- A spacer between the hot front plate of a steriliser's chamber and the sheet front panel. The door's hinge lug is clamped through it.
- The panel's back must stay 6 mm in front of the plate, and little heat may cross.
- Datum, mm: chamber axis, x right, z up; y runs back from the front face of the panel, which is 1 mm thick.
- The lug presses on the panel over x -171 to -145, z ±30.8.
- Two stainless M10 screws pass at (-158, ±18), and two stainless 4 mm dowels at (-166, ±26). The dowels locate the lug on the plate.
- A rubber seal round the chamber mouth reaches a radius of 147.5 mm. The panel's side flange is at x = -185.
- Door thrust pulls the lug forward with 7.9 kN, on the line of the screws. The joint must stay closed.
- Plate at 134 °C.
- Yearly need: 2,000.

This spacer must be stiff under clamped screws and still a poor conductor. Rubber would creep and let the hinge move; metal would carry the heat straight to the panel. G10 glass-epoxy laminate does both jobs. With a conductivity of about 0.3 W/m K it passes 0.3 × 0.00145 × 100 / 0.006 = 7 W for each 100 K. The steel that bridges it carries more. The screws, 21.5 mm long between head and lug, add 15 × 0.000116 × 100 / 0.0215 = 8 W, and the dowels, 7 mm long between plate and lug, 15 × 0.000025 × 100 / 0.007 = 5 W. That makes some 20 W in all, where a pad of stainless steel would alone pass 360 W.

To keep the joint closed, the screws must clamp with more than the 7.9 kN of thrust. Over the 1,200 mm² shared with the lug that is 6.6 MPa at the least. Tightened to 70% of yield, A2-70 screws clamp with about 18 kN each. Their 36 kN keeps the joint closed and presses the pad with 30 MPa, still little for laminate pressed across its layers.

The pad is 25 × 66 mm and 6 mm thick. Its inner edge stops at x = -148, half a millimetre short of the rubber seal. The holes are 10.5 and 4.5 mm, loose on screws and dowels, so the pad locates nothing sideways, and its outline and holes need no close tolerance. Its thickness sets how far the hinge stands in front of the plate, but the door's adjusting screw takes up the spread of stock 6 mm laminate. It is sawn from strip and drilled in a jig.

CAD program (OpenSCAD, mm):

```openscad
// Lug pad.

$fn = 96;

SKIN = 1;
BREAK_T = 6;
HINGE_X = -158;
LUG_SCREWS = [-18, 18];
VESSEL_SCREWS = [for (z = LUG_SCREWS) [HINGE_X, z]];
LUG_DOWELS = [for (z = [-26, 26]) [HINGE_X - 8, z]];
LUG_PAD = [HINGE_X - 15, HINGE_X + 10, 66];
eps = 0.01;

// Holes through the pad along y, at [x, z] places.
module holes(d, places) {
    for (p = places)
        translate([p[0], SKIN - eps, p[1]])
            rotate([-90, 0, 0])
                cylinder(d = d, h = BREAK_T + 2 * eps);
}

module heat_break(left, right, height) {
    difference() {
        translate([left, SKIN, -height / 2])
            cube([right - left, BREAK_T, height]);
        holes(10.5, VESSEL_SCREWS);
        holes(4.5, LUG_DOWELS);
    }
}

heat_break(LUG_PAD[0], LUG_PAD[1], LUG_PAD[2]);
```
